When an instrument's door is swung level and pushed in, each of its side flanges slides onto one of these and stays there. It is fixed to the inner face of a 1.5 mm steel side plate by an M3 screw from outside; the door's ABS flange is 3 mm thick, runs 1 mm from that plate, and its lower edge must lie 6 mm above the screw's axis. Someone leaning on the open door puts about 60 N on each rest. The yearly need is 2,000, and nobody will grease them.

An ABS flange sliding on steel would scuff and squeak, so the rest is acetal, which runs dry. I make it round, 12 mm across. Its top then lies at the required height however the screw leaves it turned, and the flange's end can ride up the curve.

It is 6 mm long. The flange covers it from 1 to 4 mm off the plate, so 1.5 mm remain for side play before the chamfer begins. The load acts 2.5 mm from the plate: 60 × 2.5 = 150 N mm, which the 6 mm from screw to rim turns into only 25 N of pull on the screw.

An M3 thread goes right through, and a 6 mm screw has 4.5 mm of it behind the plate. The inner edge has a 0.5 mm chamfer. The piece is turned from rod, tapped and parted off.

The model, in CadQuery:

```python
"""Door rest."""

import cadquery as cq

REST_D = 12
REST_L = 6
LEAD_IN = 0.5  # chamfer round the end away from the plate


def make_door_rest():
    return (
        cq.Workplane("XY")
        .circle(REST_D / 2)
        .extrude(REST_L)
        .faces(">Z")
        .edges()
        .chamfer(LEAD_IN)
        .faces(">Z")
        .workplane()
        .hole(2 * 1.5)
    )


result = make_door_rest()
```
